- Output conductor of one pole in a 200 A transfer switch: current arrives through two flexible braids and leaves by a cable lug.
- Datum: the lug's bolt axis, on the bar's top face; "inward" is toward the braids.
- Lug: bare aluminium, 22 x 22 mm foot, M6 bolt from above, no access from below. Two pits in its foot, 6.5 mm inward and 7.5 mm either side, can take screw tips.
- Braids: pressed ends 12 mm wide, side by side, welded to the top face from 41.5 to 51.5 mm inward.
- Housing: a plastic shelf 4 mm below the datum, between ledges 24.4 mm apart. A slot 12 mm wide runs through the shelf from under the bolt to its outer end. M4 screws come up through holes in the shelf, clear of the slot and in line with the lug's pits.
- Load: 200 A continuously. The cable pulls along the bar with 150 N, 13.5 mm above it, and its clamp screw twists the lug.
- One of the two bars also gets a brazed sensing tab underneath.
- Yearly need: 6,000.

A flat strip does this job, so it is pierced and then blanked from 4 mm copper, and its two small holes are tapped. It is 24 mm wide, as much as the housing's ledges allow with 0.4 mm of play, and the two braids need all of it.

The bolt cannot be held from below, so an M6 nut is pressed into an 8.7 mm hole. Beside it (24 - 8.7) x 4 = 61 mm² remain, or 3.3 A/mm² at 200 A.

Two M4 threads lie 6.5 mm inward of the nut. The screws that hold the bar to its shelf pass right through them, and their tips enter the pits in the lug. Without them, tightening the cable would turn the lug about its single bolt. The ledges then stop the bar itself from turning.

The bar is 64 mm long. It runs 12.5 mm beyond the bolt, under the whole foot of the lug, and 51.5 mm inward, to the end of the braids. Silver plating keeps the bar's side of the joint with the lug at low resistance, but not the lug's: bare aluminium oxidises, and in damp air it corrodes against silver, so that the joint would heat up. The lug must be tin-plated before it is fitted.

The model, in build123d:

```python
"""Load bar. The brief's datum lies at (0, -78.5, 19); inward is +y, and up is +z."""

from math import copysign
from build123d import *

CLINCH_HOLE = 8.7  # clinch nut M6
BAR_W = 24
BAR_T = 4
BAR_SCREW_D = 4
LOAD_TOP, LOAD_Y, LOAD_LUG_Y = 19, (-91, -27), -78.5
BAR_FIX = [(-7.5, -6.5), (7.5, -6.5)]  # from each lug's middle, y outward; the screws' tips keep the lug from turning


def rect(x0, x1, y0, y1, r=0):
    with BuildSketch() as sketch:
        with Locations(((x0 + x1) / 2, (y0 + y1) / 2)):
            Rectangle(abs(x1 - x0), abs(y1 - y0))
        if r:
            fillet(sketch.vertices(), r)
    return sketch.sketch


def discs(d, places=((0, 0),)):
    with BuildSketch() as sketch:
        with Locations(*places):
            Circle(d / 2)
    return sketch.sketch


def pad(sketch, start, end, along="z", draft=0, mode=Mode.ADD):
    """Extrudes a sketch from start to end, narrowing by the draft. Along x the sketch is (y, z), along y it is (x, z)."""
    plane, way = {"x": (Plane.YZ, 1), "y": (Plane.XZ, -1), "z": (Plane.XY, 1)}[along]
    with BuildPart() as feature:
        extrude(sketch, amount=abs(end - start), dir=(0, 0, 1), taper=draft)
        if way * (end - start) < 0:
            mirror(about=Plane.XY, mode=Mode.REPLACE)
    add(plane.offset(way * start).location * feature.part, mode=mode)


def pocket(sketch, start, end, along="z", draft=0):
    pad(sketch, start, end, along, draft, Mode.SUBTRACT)


def bar_screws(x, y):
    return [(x + dx, y + dy * copysign(1, y)) for dx, dy in BAR_FIX]


with BuildPart() as bar:
    pad(rect(-BAR_W / 2, BAR_W / 2, *LOAD_Y, r=2), LOAD_TOP, LOAD_TOP - BAR_T)
    pocket(discs(CLINCH_HOLE, [(0, LOAD_LUG_Y)]), LOAD_TOP, LOAD_TOP - BAR_T)
    pocket(discs(BAR_SCREW_D, bar_screws(0, LOAD_LUG_Y)), LOAD_TOP, LOAD_TOP - BAR_T)

result = bar.part
```
